Please design the middle housing of our smallest joint drive, used in forearms, wrists and neck. We need 240 a year. Measure z from the drive's output face.

- The output bearing, 36 mm across, ends at z = 12. A front cap holds its first part and ends at z = 8.85. Your housing starts at z = 9; the 0.15 gap lets the cap clamp the bearing against your shoulder.
- A fixed gear ring, 40 across and 5 wide, has its front face at z = 30.4. Six M2.5 screws on a 35 circle hold it.
- The motor housing meets yours at z = 33.4 and is centred on the same ring.
- Four M2.5 screws on a 45 circle run from the cap through to the motor housing.
- A gear cup 28 across turns inside, between bearing and ring.
- An arm cover needs an M2 thread, radial, at z = 13, 30 degrees anticlockwise from one of the four screws, seen from the motor.

Peak torque is 11 N m. The drive must pass a 50.4 bore. The air is dry.

Bearing and gear ring must share one axis, and everything but the screw holes is round, so I turn it from 6061 bar and drill it in a jig. It is 50 across and 24.4 long.

The bearing seat is 36.02 and 3 deep, ending in a shoulder at z = 12. The ring's seat is 40.04 and also 3 deep, which leaves 2 mm of the ring standing out to centre the motor housing.

Between them the bore is 30, giving the cup 1 mm all round. The thick wall that remains has room for the ring's threads, 7.5 deep. At 11 N m each of those six screws must hold 11 / 0.0175 / 6 = 105 N by friction. That takes about 700 N of clamping, which 6061 threads bear easily.

The four long screws get 2.7 holes, with just over 1 mm of wall outside them. The cover's M2 hole is blind, 6 deep, so it never opens into the gear. Anodising finishes it.

The part in FreeCAD (millimetres):

```python
"""Wrist gear housing."""

import math

import FreeCAD as App
import Part
from FreeCAD import Vector


def sin(degrees):
    return math.sin(math.radians(degrees))


def cos(degrees):
    return math.cos(math.radians(degrees))


def polar(radius, degrees):
    return radius * cos(degrees), radius * sin(degrees)


PLAY = 0.04  # goes on the diameter of the gear ring's seat
SLIP = 0.02  # play of a bearing's outer ring, a gear's pilot and a dowel's free end
HEAD = 4  # a strain wave module's output face stands this far before its bearing
CLEAR = {2: 2.2, 2.5: 2.7, 3: 3.4, 4: 4.3, 5: 5.5, 6: 6.6, 8: 9}  # ISO 273 holes


def bolt_spots(pcd, count):
    """A bolt circle."""
    return [polar(pcd / 2, 360 * k / count) for k in range(count)]


# A strain wave component set, ordered with a plain large bore for a hollow shaft.
gear_size = 11
gear_od = 40
gear_depth = 17.2  # output face to circular spline
ring_thread = 2.5
ring_spots = bolt_spots(35, 6)

# A hollow strain wave module. Its output face is z = 0, and z runs back to the driver.
# Wrist, also forearm twist and neck
od = 50
bearing_od = 36
bearing_width = 8
tie_thread = 2.5
tie_spots = bolt_spots(45, 4)
disc = 1.2  # the clamp disc's thickness

race = bearing_od + SLIP
bearing_end = HEAD + bearing_width
nose_end = bearing_end - 3
cup_z = bearing_end + disc
ring_z = cup_z + gear_depth
seam_z = ring_z + 3

STEADY = (30, 13, 31)  # the arm cover's screw: its angle round the drive, its z, and the radius at which its head bears on the cover
STEADY_DEPTH = 6
FAR = 500


def holes(d, a, b, spots):
    return [Part.makeCylinder(d / 2, abs(b - a), Vector(x, y, min(a, b))) for x, y in spots]


def turned(*corners):
    """Revolves a section of (diameter, z) or (diameter, z, chamfer) about Z."""
    points = [Vector(c[0] / 2, 0, c[1]) for c in corners]
    section = []
    for k, (c, p) in enumerate(zip(corners, points)):
        if len(c) > 2:
            for q in (points[k - 1], points[(k + 1) % len(points)]):
                along = q - p
                section.append(p + along * (c[2] / along.Length))
        else:
            section.append(p)
    face = Part.Face(Part.makePolygon(section + section[:1]))
    return face.revolve(Vector(0, 0, 0), Vector(0, 0, 1), 360)


def steady_hole():
    """On a wrist module's axis, looking out along the screw that steadies the forearm's cover."""
    angle, z, _ = STEADY
    x, y = polar(od / 2 - STEADY_DEPTH, angle)
    return Part.makeCylinder(1, FAR, Vector(x, y, z), Vector(cos(angle), sin(angle), 0))


room = math.ceil(2.54 * gear_size + 2)
housing = turned((race, nose_end, 0.3), (od, nose_end, 0.3), (od, seam_z, 0.3), (gear_od + PLAY, seam_z, 0.3),
                 (gear_od + PLAY, ring_z), (room, ring_z), (room, bearing_end), (race, bearing_end))
cuts = holes(CLEAR[tie_thread], nose_end, seam_z, tie_spots)
cuts += holes(ring_thread, ring_z, ring_z - 3 * ring_thread, ring_spots)
cuts.append(steady_hole())
housing = housing.cut(cuts)

result = housing
Part.show(result)
```
